This housing closes the far end of a linear axis and holds the pulley that turns its belt; positions are from the beam's end face, its base and its centre plane. The pulley's axis lies 46 mm out and 38.5 mm up, with flanges 54 mm across; a bearing cover on each side, at ±40 mm, brings a spigot 55.97 mm across and 14 long and four M6 screws on 62 x 46 mm, with only 3.5 mm under their heads, and the 45 mm belt enters at heights 12 to 16.5 and 60.5 to 65. The beam offers a 52 mm wide slot above height 29.5 and M6 threads at ±32.5, heights 31 and 49; two buffers with M4 studs sit 3 mm inside the beam's end at ±13.5, height 47.5, a lid screws on top, the belt pulls with up to 4,200 N, and 400 are needed a year for indoor use.

At 400 a year, with accurate bores, I mill it from 6061 bar and anodise it. The block is 90 x 80 x 70 mm.

One 56 mm bore goes through from side to side, so both covers share an axis. A tongue 51.97 mm wide and 3 mm long centres the housing in the beam's slot, and its face is also the buffers' seat. The belt pull presses the housing against the beam, so the four M6 screws mainly locate it. They are reached through 11 mm channels from the outer end, which cross the bore; the housing must be screwed on before its covers.

The belt passes through a 50 x 13 mm window below and a 50 mm slot above, 2.5 mm clear of each edge at mid-window. The cover screws have little length to stretch, so their threads begin 3 mm down, which gives them 6.5 mm.

The part in CadQuery (millimetres):

```python
"""Return housing."""

import cadquery as cq

PITCH = {3: 0.5, 4: 0.7, 5: 0.8, 6: 1, 8: 1.25, 10: 1.5, 12: 1}
CLEAR = {3: 3.4, 4: 4.5, 5: 5.5, 6: 6.6}
CBORE = {4: 8, 5: 9.5, 6: 11}
RUN_OUT = 3  # drilled below a blind thread
FIT = 0.03  # play of a spigot or shaft
WIDTH, HOUSING_L, HOUSING_H = 80, 90, 70
AXIS_X, AXIS_Z = 46, 38.5
BORE_D = 56
TONGUE_L, TONGUE_Z, TONGUE_TOP = 3, 30, 55  # It centres and squares a housing in the body's slot
BELT_GAP, TOP_SLOT_L, TOP_SLOT_Z, TOP_SLOT_R = 50, 60, 57.5, 9
WINDOW_H, WINDOW_Z, WINDOW_L = 13, 14.5, 44
HOUSING_GRIP, SIDE_THREAD, SIDE_FREE = 8, 16, 3
COVER_HOLES = [(x, y) for x in (-31, 31) for y in (-23, 23)]
LID_R = 1
LID_THREAD = 9
LID_SCREWS = [(-21, -33), (-21, 33), (-85, 0)]
BUFFER_THREAD = 10
BUFFERS = [(-13.5, 47.5), (13.5, 47.5)]
SLOT_W = 52
PORT_Y = 32.5
PORT_Z = (31, 49)
PORTS = [(y, z) for y in (-PORT_Y, PORT_Y) for z in PORT_Z]


def tapped(body, face, points, size, depth, run_out=RUN_OUT):
    """A blind thread and its core hole, sunk at the points of a face."""
    body = sunk(body, face, points, size, depth)
    return sunk(body, face, points, size - PITCH[size], depth + run_out)


def sunk(body, face, points, diameter, depth):
    """A flat-bottomed hole, sunk at the points of a face."""
    return body.copyWorkplane(face).pushPoints(points).hole(diameter, depth)


def facing_back(x):
    """A face that looks toward -x, with its y upward."""
    return cq.Workplane(cq.Plane((x, 0, 0), (0, -1, 0), (-1, 0, 0)))


NEAR_SIDE = cq.Workplane(cq.Plane((-AXIS_X, -WIDTH / 2, AXIS_Z), (1, 0, 0), (0, -1, 0)))
FAR_SIDE = cq.Workplane(cq.Plane((-AXIS_X, WIDTH / 2, AXIS_Z), (-1, 0, 0), (0, 1, 0)))

tongue = (
    cq.Workplane("YZ", origin=(0, 0, (TONGUE_Z + TONGUE_TOP) / 2))
    .rect(SLOT_W - FIT, TONGUE_TOP - TONGUE_Z)
    .extrude(TONGUE_L)
)
top_slot = (
    cq.Workplane("XY", origin=(0, 0, TOP_SLOT_Z))
    .rect(2 * TOP_SLOT_L, BELT_GAP)
    .extrude(HOUSING_H)
    .edges("|Z")
    .fillet(TOP_SLOT_R)
)
window = (
    cq.Workplane("YZ", origin=(0, 0, WINDOW_Z))
    .slot2D(BELT_GAP, WINDOW_H)
    .extrude(-WINDOW_L)
)

housing = (
    cq.Workplane("XY", origin=(-HOUSING_L / 2, 0, 0))
    .box(HOUSING_L, WIDTH, HOUSING_H, centered=(True, True, False))
    .edges("|Y and >Z and <X")
    .chamfer(LID_R)
    .union(tongue)
)
housing = sunk(housing, NEAR_SIDE, [(0, 0)], BORE_D, WIDTH)
housing = housing.cut(top_slot).cut(window)
housing = (
    housing.copyWorkplane(facing_back(-HOUSING_L))
    .pushPoints(PORTS)
    .cboreHole(CLEAR[6], CBORE[6], HOUSING_L - HOUSING_GRIP)
)
housing = tapped(housing, cq.Workplane("YZ", origin=(TONGUE_L, 0, 0)), BUFFERS, 4, BUFFER_THREAD)
housing = tapped(housing, cq.Workplane("XY", origin=(0, 0, HOUSING_H)), LID_SCREWS, 4, LID_THREAD)
for side in (FAR_SIDE, NEAR_SIDE):
    housing = tapped(housing, side, COVER_HOLES, 6, SIDE_THREAD)
    # The threads begin deeper, so that the thin covers' screws stretch and stay tight
    housing = sunk(housing, side, COVER_HOLES, CLEAR[6], SIDE_FREE)

result = housing
```
